- A 7 mm motor can stands upright in a plastic tower at the end of a toy aircraft's arm. This part fills the space under it, holds it up against a shoulder and keeps it from turning.
- Datum: the tower floor's inner face, on the motor's axis.
- Tower: bore 7.2 mm; floor 1.0 mm thick, with an opening 6.0 mm across that has three lobes, 2.6 mm wide, out to 3.7 mm radius.
- Motor: its tail lies 2.1 mm above the datum. Only its rim, from 3.0 to 3.5 mm radius, may carry load; the brush cap inside it lies 0.4 mm deeper.
- Two 0.6 mm leads leave the tail sideways, toward a lobe.
- Torque on the can: up to 2 mN m.
- The tower's end can come down flat on furniture.
- 800,000 a year, dropped in by hand.

The gap under the motor varies with the tolerances of can, tower and shoulder, so the part must be springy. Injection-moulded TPE gives that in one piece.

A flange 6.9 mm across and 0.9 thick lies on the tower's floor. Three pads on it rise to 2.5 mm where the room is 2.1, so they are squeezed by 0.4 mm. That presses the can to its shoulder, and friction keeps it from turning. The pads reach out to 3.4 mm radius, under the rim, and the gap between two of them faces the leads.

The pads also reach in to 2.2 mm radius, under the brush cap, which may carry no load. The cap's face lies at 2.1 + 0.4 = 2.5 mm, just the pads' full height; at that height nothing would be left for the bulge of the squeezed TPE or for a smaller gap, and the pads would press on the cap. So their tops lie at 1.8 mm inside 3.0 mm radius; that leaves 0.7 mm under the cap, and the full height under the rim alone, as a lip 0.4 mm wide on each pad.

Below the flange a three-lobed plug fits the opening with 0.2 mm to spare round its middle. Its lobes key it to the tower, so the foot cannot turn either. The plug ends in a dome that stands 1 mm out of the tower and softens the touch when the tower comes down flat.

The part in build123d (millimetres):

```python
"""Foot. From the face that lies in the tower's end; the motor stands on its three pads."""

from build123d import *

WALL = 1.0
TOWER_MOUTH_D, LOBE_R, LOBE_W = 6.0, 3.7, 2.6
FOOT_RISE, FOOT_DOME_R, FOOT_FLANGE, FOOT_PAD = 1.0, 5.3, 0.9, 1.2
FOOT_SQUEEZE = 0.4  # the foot's pads press the can to the sleeve's shoulder and keep it from turning
MOTOR_D = 7
CAP_D, CAP_ROOM = 6, 0.7  # the brush cap inside the can's rim, and how much lower the pads are under it


def trefoil(d, lobe_r, lobe_w):
    """The tower's mouth and the foot in it: a circle with three lobes, one toward the body."""
    with BuildSketch() as shape:
        with PolarLocations(0, 3, 180):
            Rectangle(lobe_r + 1, lobe_w, align=(Align.MIN, Align.CENTER))
        Circle(d / 2)
        Circle(lobe_r, mode=Mode.INTERSECT)
    return shape.sketch


d, dome = TOWER_MOUTH_D - 0.4, WALL + FOOT_RISE
with BuildPart() as foot:
    with Locations((0, 0, FOOT_DOME_R - dome)):
        Sphere(FOOT_DOME_R, rotation=(0, -90, 0))
    extrude(trefoil(d, LOBE_R - 0.25, LOBE_W - 0.3), amount=-dome - 1, mode=Mode.INTERSECT)
    Cylinder(MOTOR_D / 2 - 0.05, FOOT_FLANGE, align=(Align.CENTER, Align.CENTER, Align.MIN))
    with BuildSketch(Plane.XY.offset(FOOT_FLANGE)):
        with PolarLocations(MOTOR_D / 2 - 0.3, 3):
            Rectangle(2, 2.4)
        Circle(MOTOR_D / 2 - 0.1, mode=Mode.INTERSECT)
    extrude(amount=FOOT_PAD + FOOT_SQUEEZE)
    with Locations((0, 0, FOOT_FLANGE + FOOT_PAD + FOOT_SQUEEZE - CAP_ROOM)):  # the pads bear on the rim alone
        Cylinder(CAP_D / 2, CAP_ROOM + 0.1, align=(Align.CENTER, Align.CENTER, Align.MIN), mode=Mode.SUBTRACT)

result = foot.part
```
